A sack gripper has two parallel beams, and between them a pneumatic cylinder pushes a carriage along. The cylinder needs a mount that ties it to both beams. The datum is the middle between the beams, level with their tops.

- Beams: 40 mm wide, centres 200 mm apart, each with one M8 thread in its top on the mount's centre line.
- Cylinder: 54 mm square, its top level with the beams. It has four M5 threads, 9 mm deep, 30 mm apart along the cylinder and 36 mm across.
- Air valves stand on the cylinder and leave 57 mm free on one side of the centre line and 59 mm on the other.
- Thrust: 750 N either way along the cylinder, 27 mm below its top.
- Dust, and a robot's quick moves; mass counts.
- 4,000 a year.

Beams and cylinder are level on top, so a flat plate across all three is enough, with no bends or spacers. I cut it by laser from 10 mm 6061-T6 and drill the holes.

It is 240 mm long, so its ends finish flush with the beams' outer sides, and 50 mm wide, which stays well clear of the valves. Two 9 mm holes take the beam screws and four 5.5 mm holes the cylinder's. The latter keep 10 mm from hole centre to edge.

The thrust bends the plate in its own plane, where it is 50 mm deep. With 750 N in the middle of 200 mm the moment is 37.5 N m, at most 12 MPa across the cylinder's holes. The cylinder's axis also lies 32 mm below the middle of the plate, so 24 N m twists it. Each half takes 12 N m, or about 8 MPa of shear. The corners have a 3 mm radius.

CAD program (CadQuery, mm):

```python
"""Bridge."""

import cadquery as cq

CLEAR = {3: 3.4, 4: 4.5, 5: 5.5, 6: 6.6, 8: 9, 10: 11, 12: 13.5, 16: 17.5, 20: 22}


def corners(a, b, u=0, v=0):
    return [(u + i * a / 2, v + j * b / 2) for i, j in ((1, 1), (-1, 1), (-1, -1), (1, -1))]


BEAM_Y = 100
CYLINDER_SPOTS = corners(30, 36)
BRIDGE = (50, 240, 10)

BRIDGE_SPOTS = [(0, -BEAM_Y), (0, BEAM_Y)]

result = (
    cq.Workplane("XY")
    .box(*BRIDGE, centered=(True, True, False))
    .edges("|Z")
    .fillet(3)
    .faces(">Z")
    .workplane(origin=(0, 0, BRIDGE[2]))
    .pushPoints(BRIDGE_SPOTS)
    .hole(CLEAR[8])
    .faces(">Z")
    .workplane(origin=(0, 0, BRIDGE[2]))
    .pushPoints(CYLINDER_SPOTS)
    .hole(CLEAR[5])
)
```
